The front of our gripper has an opening in the middle, where the drive is fitted. This part closes it against chips and carries a 0.25 mm self-adhesive label that should also hide the screws.

Heights are in millimetres from the jaw faces, rising into the gripper. The housing's face is at 1, and the part sits in a round seat, 33.8 across, with its floor at 3.2. Three jaw slots 14.5 wide break through the seat at 90, 210 and 330°. M2.5 threads stand at radius 11, at 30, 150 and 270°.

Behind it, jaws and drive come up to height 3.5. In the slots, the closed jaws begin at radius 16.7. Nothing may stand in front of the jaw faces. It carries no load worth counting, but damp hands will touch it. Quantity: 1,200 a year.

A flat plate does the job, so it is laser-cut from 2.5 mm stainless 304, which needs no coating against damp hands. The mill then adds the recess and the countersinks.

On the seat's floor, 2.5 mm brings the front to height 0.7. That is slightly proud of the housing and still behind the jaw faces. The back stays 0.3 mm clear of the moving parts.

The disc is 33.2 mm across, 0.3 mm clear all round. A plain disc would leave the corners of the slots open, so three lugs 13.9 mm wide run out to radius 16.3. They stop 0.4 mm short of the closed jaws.

The label lies in a recess 0.3 mm deep and 28 mm across, with three flats, so its edge is protected. The three countersinks start from the recess floor. The screw heads therefore end up under the film. The front edge is chamfered 0.5 mm.

CAD program (build123d, mm):

```python
"""Centre cover. Its front face is at z = 0, which is height 0.7 from the jaw faces; z rises into the gripper."""

from build123d import *

JAW_ANGLES = (90, 210, 330)
FLAT_ANGLES = (270, 30, 150)
LEAD = 0.5  # chamfer on the front edge
CLEAR = {2: 2.4, 2.5: 2.7, 3: 3.3, 4: 4.5, 6: 6.6, 8: 8.5}
SINK = {2.5: 5.7, 4: 9.2, 6: 13.6}  # countersinks for ISO 10642 heads
FILM_RECESS = 0.3
COVER_D = 33.2
LUG_W = 13.9
LUG_R = 16.3
LUG_CORNER = 0.8
COVER_T = 2.5
LABEL_D, LABEL_FLAT_R, LABEL_CORNER = 28, 12.7, 3
COVER_M = 2.5
COVER_SCREW_R = 11
DOWN = (Align.CENTER, Align.CENTER, Align.MAX)
OUTWARD = (Align.MIN, Align.CENTER)
FAR = 60  # cuts run out this far


def spokes(angles, r=0):
    return [Rot(0, 0, a) * Pos(r, 0) for a in angles]


def from_rear(angles, r, z):
    return [place * Pos(0, 0, z) for place in spokes(angles, r)]


def from_front(angles, r, z):
    return [place * Rot(180, 0, 0) for place in from_rear(angles, r, z)]


def hole(d, depth, mouth=0, above=0):
    """A hole down from each current location, chamfered to the diameter mouth."""
    with Locations((0, 0, above)):
        Cylinder(d / 2, depth + above, align=DOWN, mode=Mode.SUBTRACT)
    if mouth:
        Cone(d / 2, mouth / 2, (mouth - d) / 2, align=DOWN, mode=Mode.SUBTRACT)


def flatted(d, flat_r, angles, blend):
    """A disc with a flat at each of the angles."""
    with BuildSketch() as outline:
        Circle(d / 2)
        with Locations(*spokes(angles, flat_r)):
            Rectangle(FAR, 2 * FAR, align=OUTWARD, mode=Mode.SUBTRACT)
        if blend:
            fillet([v for v in outline.vertices() if abs(v.Y) > 1e-3], blend)
    return outline.sketch


def cover_outline():
    with BuildSketch() as outline:
        Circle(COVER_D / 2)
        with Locations(*spokes(JAW_ANGLES, LUG_R)):
            Rectangle(FAR, FAR, align=OUTWARD, mode=Mode.SUBTRACT)
        with Locations(*spokes(JAW_ANGLES)):
            RectangleRounded(LUG_R, LUG_W, LUG_CORNER, align=OUTWARD)
    return outline.sketch


def label_outline(gap):
    return flatted(LABEL_D - 2 * gap, LABEL_FLAT_R - gap, JAW_ANGLES, LABEL_CORNER - gap)


with BuildPart() as cover:
    extrude(cover_outline(), amount=COVER_T)
    chamfer(cover.edges().group_by(Axis.Z)[0], LEAD)
    extrude(label_outline(0), amount=FILM_RECESS, mode=Mode.SUBTRACT)
    with Locations(*from_front(FLAT_ANGLES, COVER_SCREW_R, FILM_RECESS)):
        hole(CLEAR[COVER_M], COVER_T, SINK[COVER_M])

result = cover.part
```
